Four of these frame a floor tile and give it its finished size.

- The tile's steel body is 597.4 mm square, with a 2 mm radius along its upper edge. Its size scatters a little.
- On it lies a hard face sheet, 1.6 mm thick and also 597.4 mm square, whose edges chip if left open.
- The finished tile must measure 599.8 mm, with closed corners.
- The tile rests on rubber strips and screw heads in a plane 9 mm below the walking surface. The frame must not carry floor load there.
- Suction lifting and relaying rub the edges against neighbouring tiles.
- The floor is anti-static: charge drains through the tile's steel body, which is earthed by its seats.
- 800,000 a year.

There is 1.2 mm a side between body and finished size. I give 1 mm to the trim and 0.2 mm to glue, which takes up the body's scatter when the trims are set in a jig.

The section is 8.5 mm high and flush with the face, so it hangs 0.5 mm clear of the seats. A 1.1 mm nib with a 45° underside reaches into the hollow over the body's rounded edge. The face sheet is glued down over it, so the trim cannot be rubbed off upwards. A 1.3 mm nib would clear the rounded edge by only 0.05 mm and touch it once the body is 0.07 mm a side over size, so the glue could not take up its full 0.2 mm. At 1.1 mm the nib still clears a body 0.2 mm a side over size, by 0.05 mm, and reaches 0.9 mm under the face sheet.

PVC extrudes to this thin, nearly even section at low cost and takes scuffing; a conductive grade, set in conductive glue, keeps the edge from holding charge. Each length is sawn with a 45° mitre at both ends, 599.8 mm over the points, and four identical pieces close the corners.

The part in CadQuery (millimetres):

```python
"""Edge trim."""

import cadquery as cq

MODULE = 600
PANEL, EDGE_H = MODULE - 0.2, 9  # GB/T 36340: 600 +0/-0.4
LAMINATE_T = 1.6
TRIM_T, TRIM_H, TRIM_NIB = 1, EDGE_H - 0.5, 1.1  # flush with the face, clear of strips and screws; nib clears a body 0.2 a side over size


def trim_section():
    """From the top outer corner: the nib lies under the face sheet's edge, in the hollow over the steel body's rounded edge."""
    return [(0, 0), (0, -TRIM_H), (TRIM_T, -TRIM_H), (TRIM_T, -LAMINATE_T - TRIM_NIB), (TRIM_T + TRIM_NIB, -LAMINATE_T),
            (TRIM_T, -LAMINATE_T), (TRIM_T, 0)]


trim = cq.Workplane("YZ").polyline(trim_section()).close().extrude(PANEL / 2, both=True)

# mitres
mitred = (
    cq.Workplane("XY")
    .polyline([(-PANEL / 2, 0), (PANEL / 2, 0), (0, PANEL / 2)])
    .close()
    .extrude(-TRIM_H)
)

result = trim.intersect(mitred)
```
